The die closes the front of an extruder barrel, narrows the melt stream and carries a welding shoe that the welder turns to suit the seam. It has no heater of its own, yet plastic frozen in it must thaw during warm-up.

From the barrel's end face, backward: an M20 x 1.5 right-hand thread to 23 mm, a relief 20.4 mm across to 26 mm, then the 16.2 mm bore. The screw's tip is 13.4 mm across at 26 mm and tapers to 3 mm at 18 mm. The joint must seal on the end face.

Forward from the same face: the shoe's holder has a 14 mm bore from 3 to 18 mm and bears on the die at 3 mm. Two M5 set screws in it, at 9 mm, must hold the shoe at any angle and keep it on when slackened a little. The shoe's own 6 mm channel starts at 18 mm.

Melt: 100 bar, up to 240 °C. The die is tightened hot with a spanner. Volume is 2,000 a year.

Most heat reaches the die through the barrel, so it is made of brass, which conducts more than twice as well as alloy steel. C360 also turns quickly, and everything but the spanner flats can be turned. It is nickel-plated.

A 60 degree cone leads the melt from 16.2 to 6 mm without a ledge in its way. Round the screw's tip it leaves about 1.5 to 2 mm.

The M20 thread is 20 mm long. The die's inner end stops 0.2 mm short of the step in the barrel, so the flange always seats on the end face first. That flange is 30 mm across and 3 mm thick, with flats 27 mm apart for the spanner.

The shoe turns on a 13.94 mm spigot. A groove 5.2 mm wide and 1 mm deep takes the tips of the set screws: tight, they lock the shoe at any angle; slackened, they still keep it from sliding off. The spigot ends 0.1 mm short of the shoe, so it does not push on it.

CAD program (build123d, mm):

```python
"""Die. x runs forward along its axis; the barrel's end face lies at x = 278."""

import math
from build123d import *

DIE_X = 278
SHOE_BASE_X = 281
SHOE_X = 296
SHOE_LOCK_X = 287
BORE_D = 16.2
DIE_THREAD = 20
DIE_THREAD_L = 23
RELIEF_W = 3
DIE_BORE, DIE_SPIGOT_D, DIE_GROOVE_D = 6, 14, 12
X, Y, Z = Vector(1, 0, 0), Vector(0, 1, 0), Vector(0, 0, 1)
CUT = Mode.SUBTRACT


def sin(angle):
    return math.sin(math.radians(angle))


def tan(angle):
    return math.tan(math.radians(angle))


def outline(plane, corners):
    """A face from corners (u, v) or (u, v, radius)."""
    spots = [plane.from_local_coords((c[0], c[1], 0)) for c in corners]
    ends = []
    for k, (corner, spot) in enumerate(zip(corners, spots)):
        if len(corner) < 3:
            ends.append((spot, None, spot))
            continue
        back, ahead = (spots[k - 1] - spot).normalized(), (spots[(k + 1) % len(spots)] - spot).normalized()
        half = back.get_angle(ahead) / 2
        leg, rise = corner[2] / tan(half), corner[2] / sin(half) - corner[2]
        ends.append((spot + back * leg, spot + (back + ahead).normalized() * rise, spot + ahead * leg))
    edges = []
    for k, (start, middle, end) in enumerate(ends):
        if (start - ends[k - 1][2]).length > 1e-6:
            edges.append(Edge.make_line(ends[k - 1][2], start))
        if middle is not None:
            edges.append(Edge.make_three_point_arc(start, middle, end))
    return Face(Wire(edges))


def oblong(plane, u, v, radius=0):
    """A rectangle over the spans u and v."""
    return outline(plane, [(u[i], v[j], radius)[:3 if radius else 2] for i, j in ((0, 0), (1, 0), (1, 1), (0, 1))])


def turn(profile, y=0, z=0, mode=Mode.ADD):
    """Revolves corners (x, diameter) or (x, diameter, radius) about a line along x."""
    plane = Plane((0, y, z), x_dir=X, z_dir=-Y)
    revolve(outline(plane, [(c[0], c[1] / 2, *c[2:]) for c in profile]), Axis((0, y, z), X), mode=mode)


def land(start, end, d, rear=0, front=0):
    """Corners of a round from start to end, with a chamfer of that size at its rear and front."""
    return [(start, d - 2 * rear)] * bool(rear) + [(start + abs(rear), d), (end - abs(front), d)] + [(end, d - 2 * front)] * bool(front)


def turned(outside, inside):
    """Revolves what lies between two contours, both listed along x."""
    turn([*outside, *inside[::-1]])


def block(x, y, z, mode=Mode.ADD):
    extrude(oblong(Plane.XY.offset(min(z)), x, y), abs(z[1] - z[0]), dir=Z, mode=mode)


DIE_FLOOR_X = DIE_X - DIE_THREAD_L - RELIEF_W
DIE_ENDS, DIE_THREAD_X, DIE_GROOVE_X = (DIE_FLOOR_X + 0.2, SHOE_X - 0.1), (DIE_X - DIE_THREAD_L, DIE_X - RELIEF_W), (SHOE_LOCK_X - 2.6, SHOE_LOCK_X + 2.6)
DIE_FLANGE_D, DIE_FLATS = 30, 27  # for the spanner
DIE_OUTSIDE = (land(DIE_ENDS[0], DIE_THREAD_X[0], DIE_THREAD - 2.2)[:1] + land(*DIE_THREAD_X, DIE_THREAD, 1.1, 0.9) + land(DIE_THREAD_X[1], DIE_X, DIE_THREAD - 2.2)
               + land(DIE_X, SHOE_BASE_X, DIE_FLANGE_D) + land(SHOE_BASE_X, DIE_GROOVE_X[0], DIE_SPIGOT_D - 0.06) + land(*DIE_GROOVE_X, DIE_GROOVE_D)
               + land(DIE_GROOVE_X[1], DIE_ENDS[1], DIE_SPIGOT_D - 0.06, front=0.5))
DIE_INSIDE = [(DIE_ENDS[0], BORE_D), (DIE_ENDS[0] + (BORE_D - DIE_BORE) / 2 / tan(30), DIE_BORE), (DIE_ENDS[1], DIE_BORE)]

with BuildPart() as die:
    turned(DIE_OUTSIDE, DIE_INSIDE)
    for side in (-1, 1):
        block((DIE_X, SHOE_BASE_X), (side * DIE_FLATS / 2, side * DIE_FLANGE_D), (-10, 10), CUT)

result = die.part
```
